- Wheel for a toy robot's feet. Two of the four are driven and wear a rubber tyre; the other two roll bare on the floor and must slide sideways when the robot turns.
- Datum: the wheel's axis and its mid-plane.
- Axle: 3 mm steel, knurled for the driven wheels, a plain pin for the others. The wheel must not come loose on it.
- Tyre: 19.4 mm bore, 7 mm wide, put on stretched by about 3%.
- The bare wheels' axle stands 10 mm above the floor.
- The foot's window leaves 4.3 mm either side of the mid-plane; beside a driven wheel the gearbox stands at 4.1 mm on one side. The hub has less room: the foot's bearing bosses, and the shoulder of a driven axle, face it 3.8 mm from the mid-plane.
- Load: up to 6.3 N on a wheel; torque up to 0.045 N m on the driven ones, at 137 rpm.
- Hard indoor floors, dust and hair.
- 400,000 a year.

An axle 10 mm above the floor fixes the diameter at 20 mm, and the same size stretches the tyre by 3%. So one wheel does both jobs, from one mould.

Acetal is slippery and wears well, which the bare wheels need when they are dragged sideways. It is also springy enough for a press fit: the bore is 2.92 mm for a 3 mm axle, in a hub 6 mm across and the full 7 mm long. On the driven wheels the knurl bites as well and carries the 0.045 N m. One end of the bore has a lead-in.

A web 1.6 mm thick joins the hub to a rim of about the same thickness, so the wheel cools evenly and stays round. At 7 mm wide it clears the window by 0.8 mm a side and the gearbox by 0.6 mm; the hub clears the bosses and the axle's shoulder by 0.3 mm.

The tread falls away by 0.04 mm toward each side, which lets it leave a mould that parts in the middle. The gate sits on the side of the rim, clear of tread and hub, at the end away from the bore's lead-in. A driven axle enters from the gearbox's side, by the lead-in, so the gate's stub, up to 0.5 mm high, faces the window with its 0.8 mm; toward the gearbox it would have only 0.1 mm left.

The part in CadQuery (millimetres):

```python
"""Wheel."""

import cadquery as cq

AXLE_D = 3
HUB_D = 20
TYRE_WIDE = 7


def turned(profile):
    """A profile of (z, radius), turned about Z."""
    return cq.Workplane("ZX").polyline(profile).close().revolve(360, (0, 0, 0), (1, 0, 0))


half, rim = TYRE_WIDE / 2, HUB_D / 2
wheel = turned([(-half, 1.7), (-half, 3), (-0.8, 3.1), (-0.8, rim - 1.6), (-half, rim - 1.5), (-half, rim - 0.4), (-half + 0.5, rim - 0.04),
                (0, rim), (half - 0.5, rim - 0.04), (half, rim - 0.4),
                (half, rim - 1.5), (0.8, rim - 1.6), (0.8, 3.1), (half, 3), (half, AXLE_D / 2 - 0.04), (-half + 0.3, AXLE_D / 2 - 0.04)])

result = wheel
```
